This plate closes the inner end of a module's box frame, and the actuator pushes against it with up to 0.6 N at 330 Hz. 80 a year.

Datum: the actuator's axis, y across, z up. Side plates: inner faces at y ±1.29 mm, 0.16 thick, each with slots 0.18 wide and 1.18 tall, open on the outward side, centred at z -2.6, 0 and 2.6. Top and bottom plates: inner faces at z ±3.82, 0.16 thick, each with one slot 1.18 long and 0.18 wide centred on y 0.

An insulating pad, 2.4 × 6.0 mm, is glued to your outward face. An upright centring key, 0.15 thick, passes through you at y -0.42, z 0: pilot 0.8 tall, head 1.2, stopping on your inward face. Two legs, 0.16 thick, lie outside the side plates and must bear up against you at z -3.1. Hub sheets butt on your inward face at z ±2.45.

Only the key passes through here, so I keep the plate closed and let it carry the push in bending. It is laser-cut from 0.16 mm cross-ply carbon, which suits the 0.18 mm slots.

As a strip 6 mm tall spanning 2.58 mm, less the 0.98 mm key slot, it sees 0.6 × 2.58 / 4 = 0.39 N·mm on a section modulus of 0.021 mm³. That is about 18 MPa, low for this laminate, so no rib is needed.

The body is 2.58 × 7.64 mm and fits between the four plates. Tabs 1.0 mm long enter every slot and end flush outside. The lowest side tabs are the exception: they stand out a further 0.16 mm, the thickness of a leg, and their lower edges at z -3.1 are the stops for the legs. The key's slot is 0.18 mm wide at y -0.42, and shorter than the key's 1.2 mm head. Tab tips have 0.08 mm corners as a lead-in.

CAD program (build123d, mm):

```python
"""Rear web, drawn flat about its middle plane, with the actuator's axis through the origin.
X here is the brief's y, Y is its z, and Z points outward, to the actuator."""

import math
from build123d import *

PLATE = 0.16  # carbon sheet of the frames
SKIN = 0.07  # carbon on each side of a flexure film
BOND = 0.012  # sheet adhesive, tacked on the carbon and cut with it; left as a gap
MIL = 0.0254
MAIN_FILM = 2 * MIL  # stays elastic at full stroke with the wing's inertia on it
HINGE_FILM = 0.8 * MIL  # the wing's pitch spring: it keeps the pitch mode just above the wingbeat, and a softer one would turn the wing against the stroke
GUIDE_FILM = MIL  # stays elastic at full stroke with the main linkage's side load on it
GLUE_GAP = 0.01  # on each side of a sheet in its slot
SLOT = PLATE + 2 * GLUE_GAP
TAB = 1.0
CORNER = 0.08  # on a tab's tip, as the lead-in
FRAME_WIDTH = 2.9
INSIDE = FRAME_WIDTH - 2 * PLATE
WEB_TABS = (-2.6, 0, 2.6)
LADDER_Z = 3.9
WEB_HEIGHT = 2 * LADDER_Z - PLATE
CONNECTOR = 0.15
PILOT = 0.8
REST = 15  # without voltage the roll is short and pulls the wing this far to the left
MAIN_CRANK = 0.6
MAIN_HALF, GUIDE_HALF, WING_HALF = (film / 2 + BOND + SKIN for film in (MAIN_FILM, GUIDE_FILM, HINGE_FILM))  # half a laminate's thickness
MAIN_Y = -INSIDE / 2 + MAIN_HALF
MAIN_CONNECTOR_Y = MAIN_Y + MAIN_CRANK * math.cos(math.radians(REST)) + MAIN_HALF + CONNECTOR / 2


def web_outline():
    with BuildSketch() as web:
        Rectangle(INSIDE, WEB_HEIGHT)
        RectangleRounded(TAB, WEB_HEIGHT + 2 * PLATE, CORNER)
        with Locations(*[(0, z) for z in WEB_TABS]):
            RectangleRounded(FRAME_WIDTH, TAB, CORNER)
    return web.sketch


def pilot_slots(*places):
    with BuildSketch() as slots:
        with Locations(*[(y, 0) for y in places]):
            SlotOverall(PILOT + SLOT, SLOT, rotation=90)
    return slots.sketch


outline, slot = web_outline(), pilot_slots(MAIN_CONNECTOR_Y)  # a closed plate behind the actuator
with BuildPart() as web:
    with BuildSketch():
        add(outline)
        # The lowest tabs stand out, and the legs stop under them
        with Locations((0, WEB_TABS[0])):
            RectangleRounded(FRAME_WIDTH + 2 * PLATE, TAB, CORNER)
        add(slot, mode=Mode.SUBTRACT)
    extrude(amount=PLATE / 2, both=True)

result = web.part
```
